Three of these gears run between sun and ring in the first, fastest stage of a planetary gearbox.

- Sun: 17 teeth, shift +0.5. Ring: 46 teeth, shift +0.05. Both module 0.6, 20 degrees, with 9.6 mm from the gearbox axis to the planet's axis.
- Each turns on a fixed hardened pin, 3.005 mm across, standing 4.9 mm out of a carrier.
- Between the carrier and a hard steel washer there is 5.25 mm; 0.2 to 0.3 mm of that must stay free.
- Speed on the pin: about 5,300 rpm, both ways.
- Load on the pin: about 33 N at peak.
- Grease for 1,000 hours, never renewed.
- Yearly need: 9,000.

At 9,000 a year, a small spur gear under a light load suits pressing and sintering. The steel is hardened, the bore honed, and the pores soaked with oil, which gives the fast-turning bore a reserve of its own beside the grease.

Between a 17-tooth sun and a 46-tooth ring the nominal planet has 14.5 teeth. Fourteen leaves room for the sun's large shift; the planet itself takes only +0.05. Its teeth are thinned 0.08 mm for backlash.

The gear is 5 mm wide, which leaves 0.25 mm free and stands 0.1 mm past the pin's end, so the pin never rubs the washer. The bore is 3.04 mm, 0.035 mm over the pin. Nearly 2 mm of metal remains between bore and tooth roots, enough to press soundly. The teeth stand 0.2 mm back from the hub at both ends, so only the hub's flat face rubs.

CAD program (CadQuery, mm):

```python
"""First planet."""

from math import acos, cos, pi, radians, sin, tan
import cadquery as cq

MODULE, PRESSURE_ANGLE = 0.6, 20
PLANET_TEETH = 14
PLANET_SHIFT = 0.05
PLANET_THINNING = 0.08  # off the teeth of the planets, for backlash
HUB_STEP = 0.2  # sintered teeth stand back from their hub
PLANET_W = 5
PIN_D = 3
PIN_PLAY = 0.04


def polar(r, angle):
    return r * cos(angle), r * sin(angle)


def tip_d(teeth, shift):
    return MODULE * (teeth + 2 + 2 * shift)


def root_d(teeth, shift):
    return tip_d(teeth, shift) - 4.5 * MODULE


def toothed(teeth, shift, thinning):
    """Involute teeth with round roots, the first on +x."""
    alpha = radians(PRESSURE_ANGLE)
    base_r = MODULE * teeth / 2 * cos(alpha)
    root_r = root_d(teeth, shift) / 2
    tip_r = tip_d(teeth, shift) / 2
    foot_r = max(base_r, root_r)
    half = (pi / 2 + 2 * shift * tan(alpha) - thinning / MODULE) / teeth + tan(alpha) - alpha
    radii = [foot_r + (tip_r - foot_r) * (i / 5) ** 1.5 for i in range(6)]
    flank = [(r, half - tan(acos(base_r / r)) + acos(base_r / r)) for r in radii]
    pitch = 2 * pi / teeth
    outline = cq.Workplane("XY").moveTo(*polar(foot_r, -flank[0][1]))
    for mid in (k * pitch for k in range(teeth)):
        rising = [polar(r, mid - a) for r, a in flank]
        falling = [polar(r, mid + a) for r, a in reversed(flank)]
        outline = (
            outline.spline(rising[1:], includeCurrent=True)
            .threePointArc(polar(tip_r, mid), falling[0])
            .spline(falling[1:], includeCurrent=True)
            .threePointArc(polar(root_r, mid + pitch / 2), polar(foot_r, mid + pitch - flank[0][1]))
        )
    return outline.close()


def end_relief(d, depth, *heights):
    """Rings that take the ends of a gear's teeth down by depth outside the diameter d, with a 45 degree slope inside it."""
    r = d / 2
    profile = [(r - depth, 0), (r, -depth), (d, -depth), (d, depth), (r, depth)]
    rings = cq.Workplane("XZ")
    for z in heights:
        rings = rings.polyline([(x, z + y) for x, y in profile]).close()
    return rings.revolve(360, (0, 0, 0), (0, 1, 0))


result = (
    toothed(PLANET_TEETH, PLANET_SHIFT, PLANET_THINNING)
    .moveTo(0, 0)
    .circle((PIN_D + PIN_PLAY) / 2)
    .extrude(PLANET_W)
    .cut(end_relief(root_d(PLANET_TEETH, PLANET_SHIFT) - HUB_STEP, HUB_STEP, 0, PLANET_W))
)
```
